In our reaction wheel the rotor weighs 0.19 kg and runs at 6,000 rpm on two small ball bearings. A wave washer preloads them with 20 N. Launch at 20 g lifts the rotor with 37 N, so it will move; it may move 0.05 mm at most before something solid stops it.

The part sits between the upper bearing and the cover. Datum: the bearing's upper face.
- Bearing: 4 x 13 x 5 mm. Its outer ring stands still and slides in a bore of 13.01 mm. The inner ring, 6.9 mm across, turns and must not be touched.
- Cover: a flat face 2.2 mm above the datum, with a vent of 3.4 mm in the middle that stays open.
- Wave washer: 12.7 mm outside, 9.8 mm inside, 0.8 mm high at 20 N, resting against the cover.

The heights of housing, shaft and cover vary by more than the permitted lift. Vacuum, no service. Twelve a year.

One ring does two jobs: it passes the washer's 20 N to the bearing's outer ring, and it stops the rotor when 37 N overcomes that spring.

In a finished wheel whose cover face lies at 2.2 mm, the washer rests on a shoulder 1.4 mm high, which leaves it its 0.8 mm. Inside it, a collar of 9.2 mm rises to 2.16 mm, so the rotor can lift 0.04 mm before the collar meets the cover. No sum of machining tolerances holds that gap, so the top is lapped to size when each wheel is built. A collar turned to 2.16 mm would leave nothing to lap: where the cover's face lies only 0.05 mm higher than 2.2 mm, the rotor would lift 0.09 mm, which is 0.04 mm too far. So the ring is drawn and turned 0.44 mm higher, with its collar at 2.6 mm and its shoulder at 1.84 mm, enough for a face up to 2.64 mm above the bearing. With a shoulder turned to 1.4 mm at once, the washer, 1.5 mm high when free, would have 1.24 mm there and press with only 7 N. The height of the face is then measured in each wheel, the shoulder is turned down to 0.8 mm less, and the top is faced and lapped down to 0.04 mm less.

Underneath, the ring touches only from 11 to 12.9 mm diameter, on the outer ring. Further in it is relieved by 0.3 mm and clears the turning inner ring. The outside, 12.9 mm, slides freely in the bore, and a 5 mm hole keeps the vent open.

It is turned from stainless bar, which laps cleanly and needs no coating that lapping would remove.

CAD program (CadQuery, mm):

```python
"""Thrust ring. Passes the wave washer's force to the outer ring, and meets the cover when the launch lifts the rotor."""

import cadquery as cq

PRELOAD_ROOM, WASHER_HIGH, ROTOR_LIFT = 2.2, 0.8, 0.04  # the thrust ring is lapped until the rotor can lift so far and no further
ROOM_SPARE = 0.44  # shoulder and collar are turned so much higher, then brought down to suit the room measured in each wheel
SHOULDER, COLLAR = PRELOAD_ROOM + ROOM_SPARE - WASHER_HIGH, PRELOAD_ROOM + ROOM_SPARE - ROTOR_LIFT
THRUST_RING = [(2.5, 0.3), (5.5, 0.3), (5.5, 0), (6.45, 0), (6.45, SHOULDER), (4.6, SHOULDER), (4.6, COLLAR), (2.5, COLLAR)]

result = cq.Workplane("XZ").polyline(THRUST_RING).close().revolve(360, (0, 0), (0, 1))
```
